What I need is a holder for a 2.75 kg battery inside a tubular float. It joins two end plates into a drawer.

The plates stand 306 mm apart, face to face. Measured from the float's axis, y up, both have M4 holes at (±31, 12) and (±31, −22). The whole drawer slides through a 122 mm bore.

The battery is 76 mm wide, 68 high and 230 long, with its socket on top. It is lifted in from above and tied with two 20 mm straps, 1.5 mm thick, that go right round. Foam pads, 40 mm wide, 50 high and 10 thick, fill the length. They are centred 8 mm below the axis and must be free to bear on the end plates.

A hard stop pushes the battery with 27 N in any direction. The room is dry but may sweat. We build 60 a year.

The battery goes in from above, so the cradle is an open channel. It is laser-cut from 1.5 mm 5052-H32 and folded, which needs no tool at this number.

It is 81 mm wide outside, so the 76 mm battery has 1 mm a side. The floor's underside lies 43.5 mm below the axis. That keeps the bent corners at 58.2 mm radius, 2.8 mm inside the bore, with room for the straps underneath.

The sides are 64 mm high. Each ends in tabs folded 18 mm inward, which carry the M4 holes. Between the tabs, 45 mm stays open, so the 40 mm pads reach the end plates. The floor stops 5 mm short at each end to clear the tabs' bends.

Windows in the sides, 110 x 34 mm, let fingers grip the battery. A 260 x 50 mm window lightens the floor.

CAD program (OpenSCAD, mm):

```openscad
// Battery cradle.

$fn = 96;

CRADLE_T = 1.5;
CRADLE_W = 81;
CRADLE_LENGTH = 306;
CRADLE_FLOOR = -43.5;
CRADLE_SIDE = 64;
CRADLE_TAB = 18;
CRADLE_CORNER = 5;
CRADLE_WINDOW = [110, 34];  // the battery is gripped through the windows
CRADLE_WINDOW_UP = 34;
CRADLE_FLOOR_WINDOW = [260, 50];
FUSE_UP = 12;
CONTACTOR_UP = -22;
EAR_X = 31;
CLEAR = 4.5;  // M4
CRADLE_SCREWS = [for (y = [FUSE_UP, CONTACTOR_UP], side = [-1, 1]) [side * EAR_X, y]];
eps = 0.01;

// A rounded rectangle, centred in x, its underside on y = 0.
module rounded(width, height, r) {
    translate([-width / 2 + r, r])
        offset(r = r)
            square([width - 2 * r, height - 2 * r]);
}

// The section of a sheet bent to a U with an inside radius of t, its underside on y = 0.
module channel(width, height, t) {
    intersection() {
        difference() {
            rounded(width, 2 * height, 2 * t);
            translate([0, t])
                rounded(width - 2 * t, 2 * height, t);
        }
        translate([-width / 2, 0])
            square([width, height]);
    }
}

// A slot along x, size = [overall length, width].
module slot(size) {
    hull()
        for (side = [-1, 1])
            translate([side * (size[0] - size[1]) / 2, 0])
                circle(d = size[1]);
}

difference() {
    union() {
        translate([0, CRADLE_FLOOR, CRADLE_CORNER])
            linear_extrude(height = CRADLE_LENGTH - 2 * CRADLE_CORNER)
                channel(CRADLE_W, CRADLE_SIDE, CRADLE_T);
        for (side = [-1, 1])  // each side ends in two tabs
            translate([side * CRADLE_W / 2, CRADLE_FLOOR + CRADLE_CORNER, CRADLE_LENGTH / 2])
                rotate([-90, side * 90, 0])
                    linear_extrude(height = CRADLE_SIDE - CRADLE_CORNER)
                        channel(CRADLE_LENGTH, CRADLE_TAB, CRADLE_T);
    }

    // side windows
    translate([0, CRADLE_FLOOR + CRADLE_WINDOW_UP, CRADLE_LENGTH / 2])
        rotate([0, 90, 0])
            linear_extrude(height = 2 * CRADLE_W, center = true)
                slot(CRADLE_WINDOW);

    // floor window
    translate([0, CRADLE_FLOOR - eps, CRADLE_LENGTH / 2])
        rotate([-90, 90, 0])
            linear_extrude(height = CRADLE_T + 2 * eps)
                slot(CRADLE_FLOOR_WINDOW);

    // screw holes through the tabs at both ends
    for (p = CRADLE_SCREWS)
        translate([p[0], p[1], -eps])
            cylinder(d = CLEAR, h = CRADLE_LENGTH + 2 * eps);
}
```
